This covers the steel handle of a squeeze tool used with greasy hands. Distances run from the handle's steel end, along its centre line.

- Handle: flat zinc-plated strip, 14.5 mm wide and 2.66 mm thick, its end corners rounded to 7 mm. It has 3 mm through holes on the centre line at 15.5 and 55.5 mm.
- Cover: room for four fingers, about 80 mm, including the steel end.
- Load: 80 N squeezed against the strip's narrow edge. The cover must not slide or turn.
- At full squeeze the end of the cover meets that of the opposite handle and stops the stroke.
- A spring leg sweeps over one face near the front of the cover, 2.9 mm from the strip's middle plane.
- A spring coil comes within about 2 mm of the strip's inner edge, 53 mm from the end.
- Oil and damp. Low cost; 100,000 a year.

Greasy hands and a bare strip edge call for something soft that cannot creep. I mould plasticised PVC directly over the plated handle. It fills the two 3 mm holes, and those plugs lock it in place without glue.

The wall is 1.3 mm. That makes the grip 17.1 mm wide and 5.26 mm thick, so its faces lie 2.63 mm from the middle plane, 0.3 mm short of the spring leg. It also stays clear of the coil at the inner edge. A thicker wall would be kinder to the palm, but there is no room for it under the spring leg.

The long edges are rounded to 1.8 mm, which still leaves about 1.1 mm of vinyl over the steel's corners. The end is a full half-round, 1.3 mm beyond the steel, so the two grips meet softly. The grip is 87 mm long on its centre line. Its front edge slants by 8° and has a 0.6 mm rounded lip.

The model, in FreeCAD:

```python
"""Grip. Soft vinyl, in the coordinates of the arm, the steel part that ends in the handle.

The origin is the tool's pivot, in the middle of the strip's thickness. The handle's centre line
lies at y = 25 and its steel end at x = 127.5; the opposite handle is towards -y.
"""

from math import radians, tan

import FreeCAD as App
import Part
from FreeCAD import Vector

ARM_T = 2.66  # 12 gauge strip, cold-rolled to +-0.05
HANDLE_Y, HANDLE_W = 25, 14.5
HANDLE_END, HANDLE_END_R = 127.5, 7  # the steel runs to the end of the grip
KEY_HOLE, KEY_X = 3, (72, 112)  # the vinyl runs through these holes, which lock the grip on
GRIP_START, GRIP_SLANT = 41.5, 8
GRIP_WALL, GRIP_EDGE_R, GRIP_LIP_R = 1.3, 1.8, 0.6


def slope(angle):
    return tan(radians(angle))


def make_handle():
    """The straight, flat length of the arm that the grip covers."""
    handle = Part.makeBox(
        HANDLE_END, HANDLE_W, ARM_T, Vector(0, HANDLE_Y - HANDLE_W / 2, -ARM_T / 2)
    )
    corners = [
        e
        for e in handle.Edges
        if e.CenterOfMass.x > HANDLE_END - 0.01 and abs(e.CenterOfMass.z) < 0.01
    ]
    handle = handle.makeFillet(HANDLE_END_R, corners)
    for x in KEY_X:
        handle = handle.cut(
            Part.makeCylinder(KEY_HOLE / 2, ARM_T + 2, Vector(x, HANDLE_Y, -ARM_T / 2 - 1))
        )
    return handle


GRIP_W, GRIP_T = HANDLE_W + 2 * GRIP_WALL, ARM_T + 2 * GRIP_WALL
GRIP_END_X = HANDLE_END - HANDLE_W / 2

lean, inner, outer = GRIP_W / 2 * slope(GRIP_SLANT), HANDLE_Y - GRIP_W / 2, HANDLE_Y + GRIP_W / 2
z = -GRIP_T / 2
sides = Part.makePolygon(
    [
        Vector(GRIP_END_X, outer, z),
        Vector(GRIP_START - lean, outer, z),
        Vector(GRIP_START + lean, inner, z),
        Vector(GRIP_END_X, inner, z),
    ]
)
round_end = Part.Arc(
    Vector(GRIP_END_X, inner, z),
    Vector(GRIP_END_X + GRIP_W / 2, HANDLE_Y, z),
    Vector(GRIP_END_X, outer, z),
).toShape()
grip = Part.Face(Part.Wire(sides.Edges + [round_end])).extrude(Vector(0, 0, GRIP_T))

# the long edges and the round end, but not the slanted mouth
long_edges = [
    e
    for e in grip.Edges
    if abs(e.CenterOfMass.z) > GRIP_T / 2 - 0.01 and e.CenterOfMass.x > GRIP_START + lean
]
grip = grip.makeFillet(GRIP_EDGE_R, long_edges)
mouth = min(grip.Faces, key=lambda f: f.CenterOfMass.x)
grip = grip.makeFillet(GRIP_LIP_R, mouth.Edges)

result = grip.cut(make_handle())
Part.show(result)
```
